This is the right front foot of a painted country chest whose case stands 100 mm above the floor, and it should have a curved outline to suit. From the case's front face backward, the underside above it is a bottom rail 44 mm deep and then a runner, both 26 mm thick with level grain; a pilaster stands 14 mm ahead of that face and ends at the same height, and the foot's outer side is flush with the chest's end. With a sitter over this corner it carries about 1,200 N, and dragging the chest adds 100 N sideways at the floor, on floors that are sometimes damp; 60 are made a year.

Pine with upright grain takes the load along its strongest direction and keeps the chest's height steady. The outline is routed from a block, with rounded hollows that a cutter can follow.

The top is 103 mm deep. It reaches 14 mm forward to finish the pilaster's line, and 89 mm back, so it spans the joint between rail and runner. The foot narrows to 55 mm at the floor, and its inner face tapers from 56 mm thick to 36. The smallest section is the sole: 1,200 / (55 x 36) = 0.6 MPa.

End grain glues poorly to the rail, so two 10 mm dowels hold the foot, one in the rail and one in the runner. Their 10.1 mm holes are 21 mm deep, 22 and 66 mm behind the case's front, and 30 mm in from the outer side, well inside the wood.

The model, in CadQuery:

```python
"""Right foot."""

import cadquery as cq

Y_OUT = 304
FOOT_H = 100
RAIL_W = 44
FOOT_W, TOE_W, REAR_FOOT_Y = 56, 36, 237
FRONT_FOOT = [(-14, 100, 0), (-14, 70, 35), (1, 38, 30), (-13, 12, 15), (-13, 0, 0), (42, 0, 0), (44, 22, 20), (82, 52, 45), (89, 100, 0)]
DOWEL_D, DOWEL_L, DOWEL_IN = 10, 40, 30
DOWEL_HOLE, DOWEL_DEPTH = DOWEL_D + 0.1, DOWEL_L / 2 + 1
DOWEL_Y = [y + s * RAIL_W / 2 for y in (RAIL_W - Y_OUT, REAR_FOOT_Y) for s in (-1, 1)]


def rounded(corners, height):
    """A polygon with each corner (x, y, radius) rounded, extruded to height."""
    block = cq.Workplane("XY").polyline([c[:2] for c in corners]).close().extrude(height)
    for x, y, radius in corners:
        if radius:
            corner = cq.selectors.NearestToPointSelector((x, y, height / 2))
            block = block.edges("|Z").edges(corner).fillet(radius)
    return block


def foot(profile, dowels):
    """Lies on its outer face, y up from the floor; the inner face tapers to the toe."""
    taper = (
        cq.Workplane("YZ")
        .polyline([(0, 0), (FOOT_H, 0), (FOOT_H, FOOT_W), (0, TOE_W)])
        .close()
        .extrude(2 * FOOT_H, both=True)
    )
    holes = (
        cq.Workplane("XZ", origin=(0, FOOT_H, 0))
        .pushPoints([(x, DOWEL_IN) for x in dowels])
        .circle(DOWEL_HOLE / 2)
        .extrude(DOWEL_DEPTH)
    )
    return rounded(profile, FOOT_W).intersect(taper).cut(holes)


def make_left_foot():
    return foot(FRONT_FOOT, [y + Y_OUT for y in DOWEL_Y[:2]])


result = make_left_foot().mirror("YZ")
```
